A small spinning basket hangs from a holder and must come off by hand with a short lift and twist. Three of these pieces join the two.

Heights start at the underside of the basket's bottom ring. The ring is Ø68.8 and 6 high. A hoop of the same diameter lies from 44 to 49. This piece is joined to the outside of both.

The holder is Ø68.2, with its underside at 50.5. At height 54.5 it has three headed pins: neck Ø3.6 × 2.3 long, head Ø5.6. A spring presses the basket down with 10 N. Basket and load add up to 0.3 kg, and the whole spins both ways at up to 1,100 rpm. An uneven load can put up to 30 N on one of these pieces. The basket can be pushed up by 1.9.

It passes through a jar mouth of Ø82 and works in cleaning fluid. 600 pieces a year.

Both directions of spin rule out a plain hook: the pin must sit in a notch that the spring keeps closed. A flat strip can hold that whole shape. It is laser-cut from 304 stainless, 1.52 thick, tumbled smooth and passivated. That steel welds well to ring and hoop.

The strip is 9.5 × 60. An entry 5 high opens to one edge, just above the hoop. At its inner end a slot 3.8 wide rises 1.2 further. The spring pulls the strip down until the Ø3.6 neck rests in the top of this notch. A push up of 1.2 frees it, inside the 1.9 available.

The pin's head stands 0.5 outside the strip. At worst one strip carries 30 N. The 2.85 web beside the slot then bends by 30 × 3.3 = 99 N mm, or 48 MPa.

CAD program (CadQuery, mm):

```python
"""Basket strap. Its bayonet slot ends in a notch, which the spring keeps on the holder's pin."""

import math

import cadquery as cq

SHEET = 1.52
HOLDER_Z = 351.5
HOLDER_PIN_Z = 4
STRAP_W = 9.5
STRAP_FROM = 301
STRAP_TO = 361
BAYONET_NECK = (3.6, 2.3)
BAYONET_PLAY, BAYONET_NOTCH, BAYONET_ENTRY = 0.2, 1.2, 5

pin, slot = HOLDER_Z + HOLDER_PIN_Z - STRAP_FROM - BAYONET_PLAY / 2, BAYONET_NECK[0] + BAYONET_PLAY
entry_top = pin - BAYONET_NOTCH + slot / 2
entry_bottom = entry_top - BAYONET_ENTRY

strap = (
    cq.Workplane("XY")
    .center(0, (STRAP_TO - STRAP_FROM) / 2)
    .rect(STRAP_W, STRAP_TO - STRAP_FROM)
    .extrude(SHEET)
    .edges("|Z")
    .fillet(1.5)
)

# The slot is open to the -x side, with the notch for the pin at its upper end
bayonet = (
    cq.Workplane("XY")
    .moveTo(-STRAP_W, entry_bottom)
    .lineTo(0, entry_bottom)
    .tangentArcPoint((slot / 2, pin - 2 * BAYONET_NOTCH), relative=False)
    .lineTo(slot / 2, pin)
    .tangentArcPoint((-math.sqrt((slot / 2) ** 2 - (entry_top - pin) ** 2), entry_top), relative=False)
    .lineTo(-STRAP_W, entry_top)
    .close()
    .extrude(SHEET)
)

result = strap.cut(bayonet)
```
